A robot arm must be fixed on top of a lifting column. Datum: the common axis, on the face where the arm stands.

- Arm foot: 190 mm in diameter, hollow to 134 mm. Four M8 screws on a 170 mm circle at 45° reach 11.4 mm below the datum. Two 8 mm pins stand at x = ±85 mm.
- Column head below: 120 mm square, with M10 threads at (±36, ±36) and 8 mm pins at (0, ±44).
- An energy chain comes up at (−118, −20). Its end fitting has a 30 mm hexagon. Its holder needs two M5 threads, 111 mm out at 214° and 224°.
- A 6 to 7 mm cable comes in from the chain's side and drops into the column at (−26, 18).
- Three cable mounts need M4 threads, 118 mm out at −110°, −50° and 10°.
- Load: 330 N m of tilt and 330 N m of twist.
- Nothing may hang below the part, where a 25 mm finger gap closes.
- Yearly need: 100.

The job is to step from a 72 mm square of screws to a 170 mm circle within one flat piece. A laser-cut disc of S235 does it. At 12 mm thick it holds the arm's screws, which reach 11.4 mm, without letting them through into the finger gap. Steel threads also stand repeated removal better than aluminium ones.

The arm turns all round, so tilt pulls hardest when it points over one screw, with the diagonal as its lever: 330 / 0.102 = 3.2 kN on an M10 and 330 / 0.170 = 1.9 kN on an M8, both light for their size. The M10 heads lie inside the arm's hollow foot.

The disc is 250 mm across, so the cable mounts and the chain's holder find room outside the foot. A notch 90 mm wide, cut in to x = −98, clears the corners of the chain's fitting by 2.7 mm. From it a 12 mm slot runs in to the cable's drop, so the cable passes under the arm's foot within the plate's thickness.

The arm's 8 mm pin holes are drilled and reamed in the same jig as the threads. The two at (0, ±44) are reamed together with the column head, and the two parts stay a pair.

CAD program (CadQuery, mm):

```python
"""Arm adapter. Its notch clears the energy chain; the lift's cable lies in the slot, under the arm's foot."""

import math
import cadquery as cq

ADAPTER_T = 12
FOOT_PCD = 170
FOOT_DOWEL_R = 85
ADAPTER_D, ADAPTER_NOTCH_X, ADAPTER_NOTCH_WIDE, TIE_MOUNT_R, TIE_MOUNT_ANGLES = 250, -98, 90, 108, (-110, -50, 10)
ADAPTER_SCREW_AT = 36
ADAPTER_DOWEL_Y = 44
LIFT_CABLE_AT = (-26, 18)
CABLE_WAY_WIDE = 12
CLEARANCE = {3: 3.4, 4: 4.5, 5: 5.5, 6: 6.6, 8: 9, 10: 11, 12: 13.5}


def polar(r, angle):
    return (r * math.cos(math.radians(angle)), r * math.sin(math.radians(angle)))


# a third number rounds that corner
(x, y), half, way_half = LIFT_CABLE_AT, ADAPTER_NOTCH_WIDE / 2, CABLE_WAY_WIDE / 2
notch = [(-ADAPTER_D, -half), (ADAPTER_NOTCH_X, -half, 8), (ADAPTER_NOTCH_X, y - way_half, 4), (x + way_half, y - way_half, 5), (x + way_half, y + way_half, 5), (ADAPTER_NOTCH_X, y + way_half, 4), (ADAPTER_NOTCH_X, half, 8), (-ADAPTER_D, half)]

adapter = (
    cq.Workplane("XY")
    .circle(ADAPTER_D / 2)
    .extrude(-ADAPTER_T)
    .cut(cq.Workplane("XY").polyline([p[:2] for p in notch]).close().extrude(-ADAPTER_T))
)
for p in notch:
    if len(p) > 2:
        corner = cq.selectors.NearestToPointSelector((p[0], p[1], -ADAPTER_T / 2))
        adapter = adapter.edges("|Z").edges(corner).fillet(p[2])

# the notch's mouth
adapter = (
    adapter.edges("|Z")
    .filter(lambda e: abs(abs(e.Center().y) - half) < 0.01 and e.Center().x < ADAPTER_NOTCH_X - 10)
    .fillet(4)
)

foot_dowels = [(-FOOT_DOWEL_R, 0), (FOOT_DOWEL_R, 0)]
adapter_dowels = [(0, -ADAPTER_DOWEL_Y), (0, ADAPTER_DOWEL_Y)]
foot_bolts = [polar(FOOT_PCD / 2, 45 + 90 * k) for k in range(4)]
holder_screws = [polar(111, angle) for angle in (214, 224)]
tie_mounts = [polar(TIE_MOUNT_R + 10, angle) for angle in TIE_MOUNT_ANGLES]

result = (
    cq.Workplane("XY")
    .newObject([adapter.val()])
    .rarray(2 * ADAPTER_SCREW_AT, 2 * ADAPTER_SCREW_AT, 2, 2)
    .hole(CLEARANCE[10])
    .pushPoints(foot_bolts + foot_dowels + adapter_dowels)
    .hole(8)
    .pushPoints(holder_screws)
    .hole(5)
    .pushPoints(tie_mounts)
    .hole(4)
)
```
